- Task: join a linear motor core's earth lug to the earth core of its power lead. Everything is later cast in resin.
- Datum: middle of the core at the tooth tips; x toward the lead end, z up.
- The lug's copper tab lies on the core's +y side. Its outer face is at y = 68.3; it is 3.6 mm high about z = 32.6 and ends at x = 142.25. A screw head covers it up to x = 137.
- The lead's crimp cap has its mouth at (184.9, 52.5, 24.9) and points toward -y, 9° upward. It grips 6.5 mm.
- A live crimp band stands in the way round (151, 74.2), with its inner side at y = 73.0. A live wire runs below at y = 71.4, z = 30.4.
- The core's lead end is at x = 182.75. The resin's top is at z = 36.
- It must carry a fault as well as the phase wires do; those are 1.8 mm copper.
- 2,000 a year.

A fault can bring full phase current, so this is 1.8 mm copper wire too, enamelled, and bent to shape before assembly. Its first 2 mm and last 6.5 mm must be stripped to bare copper all round: enamel left there would keep the solder and the cap from making contact, and the core would have no earth.

It begins flat on the lug's tab at x = 139.75, which leaves 2.75 mm to the screw head, and lies along the tab for just over 2 mm, where it is soldered. It then steps out from y = 69.2 to 71.4 and runs straight at z = 33.9. There it passes the live band with 0.7 mm between them and the live wire below with 1.7 mm, both to be filled with resin. Its top is 1.2 mm under the resin's surface.

At x = 184.9, just past the core's end, it turns down across the end face. A last bend lines it up with the cap, and 6.5 mm goes inside. Bends have a 1.9 mm centre-line radius.

The part in FreeCAD (millimetres):

```python
"""Wide earth tail."""

import math
import FreeCAD as App
import Part
from FreeCAD import Vector

WIDE, NARROW = UNITS = (0, 1)
MAGNET_W = (135, 30)
BOLT_PITCH = (89.5, 52.5)
BOLT_ROWS = 4
WIRE_D = (1.8, 0.7)
WIRE_R = (1.9, 1.2)  # bends of ends and links
WIRE_PLAY = 0.2  # to the flanges' rims, and in the slot for the inner end
POST_Y = (74.2, 19.7)
LANE_OFF = (2.8, 2)
LANE_Z = ((30.4, 33.9), (22, 25.4))
INNER, OUTER = -1, 1
LOWER, UPPER = 0, 1
JOG_L = (7, 3.5)
LAP = (2.5, 2.6)  # of each joint; the earth tail's is soldered to its lug, and round the others a toothed brass band is crimped, through the enamel
TAILS = {"W": (OUTER, LOWER), "V": (OUTER, UPPER), "U": (INNER, LOWER), "earth": (INNER, UPPER)}
TAIL_X = (184.9, 108.9)  # where the tails turn down
CORE_OFF = (2.3, 1.7)  # each core, from the lead's axis
FAN = 33  # from one splice to the next; the first points down
STAGGER = (0, 0, 1.5, 4.5)  # each cap, beyond its core's bend
CRIMP_L = 6.5
LUG_L = (8, 6.5)
LUG_T = (0.8, 0.5)  # as much copper as a phase has
BEND_TIMES = 3.1  # bend radius over diameter
POWER_Y, POWER_Z = (66, 19.7), (20.5, 17)
CORE_D = (2.9, 1.8)
STACK = MAGNET_W
CORE_R = [BEND_TIMES * CORE_D[u] for u in UNITS]


def row(count, pitch):
    """Evenly spaced places about 0, the highest first."""
    return [((count - 1) / 2 - k) * pitch for k in range(count)]


def lane_y(u, lane):
    return POST_Y[u] + lane * LANE_OFF[u]


def path(route):
    """Straights and arcs through (x, y, z) corners; each inner corner has its radius as a fourth number."""
    edges, at = [], Vector(*route[0][:3])
    for before, here, after in zip(route, route[1:], route[2:]):
        corner, r = Vector(*here[:3]), here[3]
        come = (corner - Vector(*before[:3])).normalize()
        go = (Vector(*after[:3]) - corner).normalize()
        half = come.getAngle(go) / 2
        cut = r * math.tan(half)
        start, end = corner - come * cut, corner + go * cut
        middle = corner + (go - come).normalize() * (r / math.cos(half) - r)
        if (start - at).Length > 1e-6:
            edges.append(Part.LineSegment(at, start).toShape())
        edges.append(Part.Arc(start, middle, end).toShape())
        at = end
    last = Vector(*route[-1][:3])
    if (last - at).Length > 1e-6:
        edges.append(Part.LineSegment(at, last).toShape())
    return edges


def strand(d, route):
    """A round wire or lead, laid along a route."""
    start = Vector(*route[0][:3])
    heading = Vector(*route[1][:3]) - start
    profile = Part.Wire([Part.Circle(start, heading, d / 2).toShape()])
    return Part.Wire(path(route)).makePipeShell([profile], True, False)


def spoke(u, name, x, out):
    """A point so far out along the way that this core takes from its seat in the power lead."""
    k = list(TAILS).index(name)
    seat, way = math.radians(90 * k), math.radians(FAN * k)
    return x, POWER_Y[u] + CORE_OFF[u] * math.cos(seat) - out * math.sin(way), POWER_Z[u] - CORE_OFF[u] * math.sin(seat) - out * math.cos(way)


def cap_mouth(u, name):
    return CORE_R[u] + STAGGER[list(TAILS).index(name)] + WIRE_PLAY


def tail_route(u):
    """From the earth lug, along its lane and down into its cap."""
    name = "earth"
    (lane, level), r, x = TAILS[name], WIRE_R[u], TAIL_X[u]
    y, z, mouth = lane_y(u, lane), LANE_Z[u][level], cap_mouth(u, name)
    tip, on_lug = row(BOLT_ROWS, BOLT_PITCH[u])[0] + LUG_L[u], STACK[u] / 2 + LUG_T[u] + WIRE_D[u] / 2
    start = [(tip - LAP[u], on_lug, z), (tip, on_lug, z, r), (tip + JOG_L[u], y, z, r)]
    return [*start, (x, y, z, r), (*spoke(u, name, x, mouth - r), r), spoke(u, name, x, mouth + CRIMP_L)]


result = strand(WIRE_D[WIDE], tail_route(WIDE))
Part.show(result)
```
